- Joins a gripper to a robot arm and carries all of it. 20 a year.
- Datum: centre of the face that lies on the gripper's frame; Z toward the arm, camera at −Y, mm.
- Arm side: flange ISO 9409-1-50-4-M6, 63 across. Two M6 bolts at y ±25, tightened to 5 N m, must keep their preload. Locating hole of 6 on the same 50 circle, at 45°.
- Frame side: two slots 20.5 × 6.3, 13.5 deep, at x ±15 and from y −3 to 3.3, each crossed by an M5 bolt along Y at z −6.
- A camera bracket, 3.3 thick under the front bolt, is clamped beneath this part and must not turn about that bolt.
- Load: 1 kg held 186 below the datum with the arm level; with the gripper's own weight, about 2.5 N m at the datum. Knocks on the jaws come on top.
- Flange and frame may stand up to 12 apart.

The lugs decide the material. Two sections of 20 × 6 mm, less the 5.1 mm bolt holes, have a modulus of 179 mm³, so 2.5 N m bends them at about 14 MPa. A knock adds to that and could split filament lugs between their layers. Sintered PA12 is much less layered. Its holes can stray by 0.2 mm, so the lugs' are reamed to 5.1 mm.

The disc is 63 mm across, like the flange, and 8 mm thick. Nylon creeps under a bolt head, so both bolt holes are reamed to 8.43 mm for pressed steel sleeves of 8.5 mm. A counterbore under each leaves 4.3 mm of plastic, at the rear for a 4 mm sleeve. In front the bracket bridges the counterbore, and disc and bracket stack to 11.3 mm for an 11 mm one. Each head takes up 0.3 mm of plastic, then bears on steel. Counterbores of 12 mm would leave only 0.5 mm of wall at the disc's rim, too thin to sinter soundly. They are 11.4 mm across, which leaves 0.8 mm and still clears the 10.5 mm bolt head.

A blind 6 mm dowel seat sets the angle on the arm. A 3 mm pin seat in the underside, also on the bolt circle, squares the bracket. Both seats are reamed too, 0.07 mm under their pins.

CAD program (FreeCAD, mm):

```python
"""Adapter. Its underside is z = 0."""

import math
import FreeCAD as App
import Part
from FreeCAD import Vector

LEAD_IN = 0.5
FRAME_TOP = 57
CROSS_X, CROSS_Z, CROSS_HOLE = 15, 51, 5.1
ADAPTER_D, ADAPTER_T, FLANGE_PCD, ADAPTER_SINK_D = 63, 8, 50, 11.4  # the sinks leave 0.8 of wall at the rim
DOWEL_SEAT = 5.93
DOWEL_SUNK = 5
DOWEL_ANGLE = 45
SLEEVE_SEAT = 8.43
REAR_SLEEVE_L = 4
SLEEVE_NIP = 0.3
ADAPTER_SINK = ADAPTER_T - REAR_SLEEVE_L - SLEEVE_NIP
PIN_SEAT = 2.93
PIN_SUNK = 5
PIN_ANGLE = -50
DRILL_POINT = 118
LUG_W, LUG_T, LUG_H = 20, 6, 13


def facing_away(x, y, z):
    """A place whose Z points to +Y."""
    return App.Placement(Vector(x, y, z), App.Rotation(Vector(1, 0, 0), -90))


def facing_down(x, y, z):
    return App.Placement(Vector(x, y, z), App.Rotation(Vector(1, 0, 0), 180))


def turned(angle):
    return App.Placement(Vector(0, 0, 0), App.Rotation(Vector(0, 0, 1), angle))


def bore(shape, place, d, depth, lead_in=0.0):
    """A flat-bottomed hole down the Z of the place, with a chamfered mouth."""
    hole = Part.makeCylinder(d / 2, depth, Vector(0, 0, -depth))
    shape = shape.cut(hole.transformed(place.toMatrix()))
    if lead_in:
        mouth = Part.makeCone(d / 2, d / 2 + lead_in, lead_in, Vector(0, 0, -lead_in))
        shape = shape.cut(mouth.transformed(place.toMatrix()))
    return shape


def dowel_place(z):
    return turned(DOWEL_ANGLE) * App.Placement(Vector(FLANGE_PCD / 2, 0, z), App.Rotation())


def pin_place(z):
    """On the bolt circle; Z points down."""
    return turned(PIN_ANGLE) * facing_down(FLANGE_PCD / 2, 0, z)


adapter = Part.makeCylinder(ADAPTER_D / 2, ADAPTER_T)
for x in (-CROSS_X, CROSS_X):
    adapter = adapter.fuse(Part.makeBox(LUG_W, LUG_T, LUG_H, Vector(x - LUG_W / 2, -LUG_T / 2, -LUG_H)))
adapter = adapter.removeSplitter()

end_edges = [
    e for e in adapter.Edges
    if abs(e.CenterOfMass.z + LUG_H) < 1e-4 or abs(e.CenterOfMass.z - ADAPTER_T) < 1e-4
]
adapter = adapter.makeChamfer(LEAD_IN, end_edges)

for x in (-CROSS_X, CROSS_X):
    adapter = bore(adapter, facing_away(x, LUG_T / 2, CROSS_Z - FRAME_TOP), CROSS_HOLE, LUG_T)

for y in (-FLANGE_PCD / 2, FLANGE_PCD / 2):  # ISO 9409-1-50-4-M6
    adapter = bore(adapter, facing_down(0, y, 0), ADAPTER_SINK_D, ADAPTER_SINK)
    sleeve_place = App.Placement(Vector(0, y, ADAPTER_T), App.Rotation())
    adapter = bore(adapter, sleeve_place, SLEEVE_SEAT, ADAPTER_T, LEAD_IN / 2)

for place, seat, depth in ((dowel_place(ADAPTER_T), DOWEL_SEAT, DOWEL_SUNK), (pin_place(0), PIN_SEAT, PIN_SUNK)):
    adapter = bore(adapter, place, seat, depth, LEAD_IN)
    point_h = seat / 2 / math.tan(math.radians(DRILL_POINT / 2))
    point = Part.makeCone(0, seat / 2, point_h, Vector(0, 0, -depth - point_h))
    adapter = adapter.cut(point.transformed(place.toMatrix()))

result = adapter.removeSplitter()
Part.show(result)
```
